- Balances two push rods in a rover, so that the body keeps the mean tilt of its two suspension sides.
- Datum: the vertical pivot's axis at the top of the plate that carries it; z up.
- Pivot: an 8 mm steel shoulder that stands 9.65 mm above the plate, with a lock nut on top.
- Bushes: two, 10 mm outside, each 3 mm long below a flange 15 mm across and 1 mm thick. Leave about 0.25 mm of end play.
- Rods: ball eyes 50 mm to either side of the pivot, centres at z = 12.05. Each needs a face 3.5 mm below its centre and an M3 thread.
- Loads: 203 N at each end, both in the same direction, square to the lever.
- Swings about ±10°, slowly.
- Two a year.

Both rods can pull the same way, so the lever works as a beam held in its middle, with 406 N on the pivot. Beside the hub, 203 N × 41.5 mm = 8.4 N m bends a section 10 mm wide and 7.4 mm thick: 68 MPa, which suits 6061.

The thickness follows from the pivot: 9.65 − 2 × 1 − 0.25 = 7.4 mm. It also brings the top face to the height that the ball eyes need. The hub is 17 mm across, so it supports the whole of each 15 mm flange, and the bore is reamed to 10 mm for the pressed bushes.

Equal arms move the rods equally far in opposite directions, which is what keeps the body at the mean, and give both the same force. The outline is one flat profile milled from plate, with 6.5 mm radii at the hub, and an M3 thread goes through each end.

The part in build123d (millimetres):

```python
"""Differential lever. The origin is on the pivot's axis at half the lever's thickness, 4.85 mm above the brief's datum; z is up."""

import math
from collections import namedtuple
from functools import cache
from build123d import *

Z = Vector(0, 0, 1)
LEAD_IN = 0.3  # chamfer at both ends of the reamed bore and at the mouths of the tapped holes
ROOT_R = 6.5
PITCH = {2: 0.4, 3: 0.5, 4: 0.7, 5: 0.8, 6: 1}
CLEAR = {2: 2.4, 3: 3.4, 4: 4.5, 5: 5.5}
CRANK_W = 10
LEVER_T = 7.4
LEVER_HUB_R = 8.5
LEVER_BUSH_D = 10
ROD_Y = 50
Bore = namedtuple("Bore", "at along d depth kind blind", defaults=("drill", False))


def around(diameter, count, start=0):
    """Points on a pitch circle."""
    turns = [math.radians(start + 360 * k / count) for k in range(count)]
    return [(diameter / 2 * math.cos(t), diameter / 2 * math.sin(t)) for t in turns]


LEVER_HOLES = [Bore((0, 0, LEVER_T / 2), -Z, LEVER_BUSH_D, LEVER_T, "ream"), *(Bore((0, side * ROD_Y, LEVER_T / 2), -Z, 3, LEVER_T, "tap") for side in (1, -1))]


def half_section(*points):
    """The sketch of a turned piece, from (radius, z) points."""
    with BuildSketch(Plane.XZ) as section:
        with BuildLine():
            Polyline(*points, close=True)
        make_face()
    return section.sketch


def inside_corners(sketch):
    """The corners of an outline that a cutter leaves round."""
    face = sketch.faces()[0]
    metal = lambda v: sum(face.is_inside((v.X + x, v.Y + y, 0)) for x, y in around(0.2, 24, 7))
    return [v for v in face.outer_wire().vertices() if metal(v) > 13]


def cut_holes(holes):
    """Cuts drilled holes, with their chamfers and points, from the piece that is being built."""
    for hole in holes:
        r, deep = hole.d / 2, hole.depth
        mouth = [(r, 0)] if hole.kind == "drill" else [(r + LEAD_IN, 0), (r, LEAD_IN)]
        end = [(r, deep - LEAD_IN), (r + LEAD_IN, deep), (0, deep)] if hole.kind == "ream" else [(r, deep), (0, deep)]
        if hole.kind == "sunk":  # ISO 10642 head
            head, r = 1.12 * hole.d, CLEAR[hole.d] / 2
            mouth, end = [(head, 0), (r, head - r)], [(r, deep), (0, deep)]
        if hole.blind:
            core, drilled = r - PITCH[hole.d] / 2, deep + 3 * PITCH[hole.d]
            end = [(r, deep), (core, deep), (core, drilled), (0, drilled + 0.6 * core)]
        cutter = Solid.revolve(half_section((0, 0), *mouth, *end).face(), 360, Axis.Z)
        add(Plane(hole.at, z_dir=hole.along) * cutter, mode=Mode.SUBTRACT)


@cache
def make_differential_lever():
    with BuildPart() as lever:
        with BuildSketch() as plan:
            SlotCenterToCenter(2 * ROD_Y, CRANK_W, rotation=90)
            Circle(LEVER_HUB_R)
            fillet(inside_corners(plan), ROOT_R)
        extrude(amount=LEVER_T / 2, both=True)
        cut_holes(LEVER_HOLES)
    return lever.part


result = make_differential_lever()
```
